Beginners fly this small quadcopter into walls. Each rotor needs a removable guard on its outer side. Origin on the rotor axis, x outward along the arm, z from the belly plane.

1. The blades sweep a circle of 146 mm, with no part of a blade below z 44 and the tips at about z 46 to 48.
2. A push of 5 N toward the axis, on the outermost point, must not bring the guard to the blades.
3. It covers at least 50° to either side of x, so that a flat wall ahead or beside touches it first, and reaches no further than 110 mm from the axis.
4. It mounts on the pod, 23.6 mm across. The pod has a window 4.2 × 2.2 mm at y 0, and two windows at y ±7.2 to 10 that are 3.4 mm high, all from z 19.0. Behind the latter are catch edges at x −3.0, y ±9.6.
5. It goes on and comes off outward, by hand.
6. Low weight; 400,000 a year.

A guard that is bumped daily should bend and come back, so it is moulded in polypropylene. The price of that is stiffness.

The rail runs at 81 to 85.8 mm radius over about 113°, 7.9 mm outside the blade tips. It is a channel, 4.8 × 4.5 mm with 0.8 mm walls and open below, which saves weight. Two spokes carry it at ±55°. A bump on the rail also twists them, so they are solid, 4.4 mm wide and about 5 mm high near the pod. They run low and rise only near the rail, well clear of the blades. I expect about 6.7 mm of movement at 5 N. That margin is thin and must be tested.

At the pod, a collar bears on the wall and a tab enters the middle window. Two prongs reach through the side windows. Their barbs are 0.45 mm high, with a slope of about 30° for going in and 45° for coming out, so a firm pull frees the guard.

CAD program (CadQuery, mm):

```python
"""Guard."""

import math
import cadquery as cq

DRAFT = 1.0
RIB_DRAFT = 0.6
RAIL_WALL = 0.8
POD_R = 11.8
CUP_WALL = 1.0
GUARD_ANGLE, RAIL_R, RAIL_Z, SPOKE_WIDTH, COLLAR_R, GUARD_EDGE = 55, (81, 85.8), (42, 46.5), 4.4, 14.8, 0.5
GUARD_LOW = 19.1
GUARD_TAB = (4, 2)
PRONG_Y = (7.4, 9.8)
PRONG_HEIGHT = 3.2
PRONG_ROOT = 5.7
PRONG_CATCH = (-3, 9.5)
PRONG_BARB = 0.45
SPOKE_UNDER = [(13, 19.2), (30, 19.2), (45, 20.1), (60, 22.6), (70, 25.8), (78, 30), (81.8, 33.6)]
SPOKE_OVER = [(13, 24.1), (30, 24.4), (45, 25.5), (60, 28), (70, 31.3), (76, 34.6), (79.3, 38.4)]
SPOKE_NECK, SPOKE_TOE = (81.3, 44), [(83, 38), (84.7, 38.2), (85.6, 39.4)]  # where it meets the rail, and the toe under the rail's end


def polar(r, angle, about=(0, 0)):
    return about[0] + r * math.cos(math.radians(angle)), about[1] + r * math.sin(math.radians(angle))


def narrowing(height, angle=DRAFT):
    return height * math.tan(math.radians(angle))


def rib(x, width, z0, z1):
    """A rib that spans x at z0, centred on the X axis."""
    return (
        cq.Workplane("XY", origin=(sum(x) / 2, 0, z0))
        .rect(x[1] - x[0], width)
        .extrude(z1 - z0, taper=RIB_DRAFT)
    )


def sector(radii, angle, z0, z1):
    """A drafted piece of a ring, from -angle to angle."""
    (inner, outer), d = radii, narrowing(z1 - z0)
    ring = (
        cq.Workplane("XZ")
        .polyline([(-inner, z0), (-outer, z0), (d - outer, z1), (-inner - d, z1)])
        .close()
        .revolve(360, (0, 0, 0), (0, 1, 0))
    )
    wedge = (
        cq.Workplane("XY", origin=(0, 0, z0))
        .polyline([(0, 0), polar(200, -angle), polar(200, angle)])
        .close()
        .extrude(z1 - z0, taper=DRAFT)
    )
    return ring.intersect(wedge)


def spoke():
    """A solid bar, as a bump on the rail twists it; its upper outer edge is bevelled."""
    bar = (
        cq.Workplane("XZ")
        .moveTo(*SPOKE_UNDER[0])
        .spline(SPOKE_UNDER[1:], includeCurrent=True)
        .lineTo(*SPOKE_TOE[0])
        .lineTo(*SPOKE_TOE[1])
        .lineTo(*SPOKE_TOE[2])
        .lineTo(SPOKE_TOE[-1][0] - 0.1, RAIL_Z[1] - 0.8)
        .lineTo(SPOKE_NECK[0] + 0.6, RAIL_Z[1] - 0.8)
        .lineTo(*SPOKE_NECK)
        .spline(SPOKE_OVER[::-1], includeCurrent=True)
        .close()
        .extrude(SPOKE_WIDTH, both=True)
        .intersect(rib((0, RAIL_R[1] + 2), SPOKE_WIDTH, GUARD_LOW - 0.1, RAIL_Z[1]))
    )
    return (
        bar.edges()
        .filter(lambda e: e.Length() > 60 and e.Center().z > 25.5 and e.Center().y > 0)
        .chamfer(GUARD_EDGE)
    )


def collar_outline(z):
    """The collar's section at z, with a stub for each spoke and a fillet on the stub's inner side."""
    d = narrowing(z - GUARD_LOW)
    inner, outer, fillet = POD_R + d, COLLAR_R - d, 3.5 + d
    stub, half = COLLAR_R + 4 - d, SPOKE_WIDTH / 2 + 0.1 - d

    # The fillet's centre is the same at every height
    centre_r = COLLAR_R + 3.5
    centre_angle = GUARD_ANGLE - math.degrees(math.asin((SPOKE_WIDTH / 2 + 0.1 + 3.5) / centre_r))
    cx, cy = polar(centre_r, centre_angle)
    fillet_end = GUARD_ANGLE + 90
    fillet_middle = (centre_angle + 180 + fillet_end) / 2

    corner_r, corner = math.hypot(stub, half), math.degrees(math.atan2(half, stub))
    side = GUARD_ANGLE + math.degrees(math.asin(half / outer))
    end = GUARD_ANGLE + 13
    outer_end = end - math.degrees(math.asin(d / outer))
    inner_end = end - math.degrees(math.asin(d / inner))

    return (
        cq.Workplane("XY", origin=(0, 0, z))
        .moveTo(*polar(outer, -centre_angle))
        .threePointArc((outer, 0), polar(outer, centre_angle))
        .threePointArc(polar(fillet, fillet_middle, (cx, cy)), polar(fillet, fillet_end, (cx, cy)))
        .lineTo(*polar(corner_r, GUARD_ANGLE - corner))
        .lineTo(*polar(corner_r, GUARD_ANGLE + corner))
        .lineTo(*polar(outer, side))
        .threePointArc(polar(outer, (side + outer_end) / 2), polar(outer, outer_end))
        .lineTo(*polar(inner, inner_end))
        .threePointArc((inner, 0), polar(inner, -inner_end))
        .lineTo(*polar(outer, -outer_end))
        .threePointArc(polar(outer, -(side + outer_end) / 2), polar(outer, -side))
        .lineTo(*polar(corner_r, -GUARD_ANGLE - corner))
        .lineTo(*polar(corner_r, corner - GUARD_ANGLE))
        .lineTo(*polar(fillet, -fillet_end, (cx, -cy)))
        .threePointArc(polar(fillet, -fillet_middle, (cx, -cy)), polar(outer, -centre_angle))
        .close()
        .val()
    )


def prong_outline(z):
    """It goes in over a 30 degree ramp and comes out over one of 45."""
    (inner, outer), (x, y) = PRONG_Y, PRONG_CATCH
    points = [(POD_R - 1.8, inner), (PRONG_ROOT + 2.3, outer), (PRONG_ROOT, outer), (x, y), (x - PRONG_BARB, y + PRONG_BARB), (x - 0.7, y + PRONG_BARB),
              (x - 1.8, y - 0.2), (x - 1.8, y - 1.2), (x, y - 1.3)]
    corners = [cq.Vector(px, py, z) for px, py in points]
    d = narrowing(z - GUARD_LOW, RIB_DRAFT)
    up = cq.Vector(0, 0, 1)
    section = []
    for i, corner in enumerate(corners):
        before = up.cross((corner - corners[i - 1]).normalized())
        after = up.cross((corners[(i + 1) % len(corners)] - corner).normalized())
        section.append(corner + (before + after) * (d / (1 + before.dot(after))))
    return cq.Wire.makePolygon(section, close=True)


def drafted(outline, z0, z1):
    """The outline at z0, drawn to z1 and narrowing on the way."""
    return cq.Workplane(obj=cq.Solid.makeLoft([outline(z0), outline(z1)], True))


def make_guard():
    reach = GUARD_ANGLE + math.degrees((SPOKE_WIDTH / 2 + 0.3) / RAIL_R[0])
    rail = sector(RAIL_R, reach, *RAIL_Z).faces(">Z").edges().chamfer(GUARD_EDGE)
    bar = spoke().rotate((0, 0, 0), (0, 0, 1), GUARD_ANGLE)
    collar = drafted(collar_outline, GUARD_LOW, SPOKE_OVER[0][1] + 0.1)
    # The rail is a channel, open below; a tab and two barbed prongs clip into the pod
    channel = sector((RAIL_R[0] + RAIL_WALL, RAIL_R[1] - RAIL_WALL), GUARD_ANGLE - 2.2, RAIL_Z[0], RAIL_Z[1] - RAIL_WALL)
    tab = rib((POD_R - CUP_WALL - 0.5, POD_R + 0.5), GUARD_TAB[0], GUARD_LOW, GUARD_LOW + GUARD_TAB[1])
    prong = drafted(prong_outline, GUARD_LOW, GUARD_LOW + PRONG_HEIGHT)
    return (
        rail.union(bar)
        .union(bar.mirror("XZ"))
        .union(collar)
        .cut(channel)
        .union(tab)
        .union(prong)
        .union(prong.mirror("XZ"))
    )


result = make_guard()
```
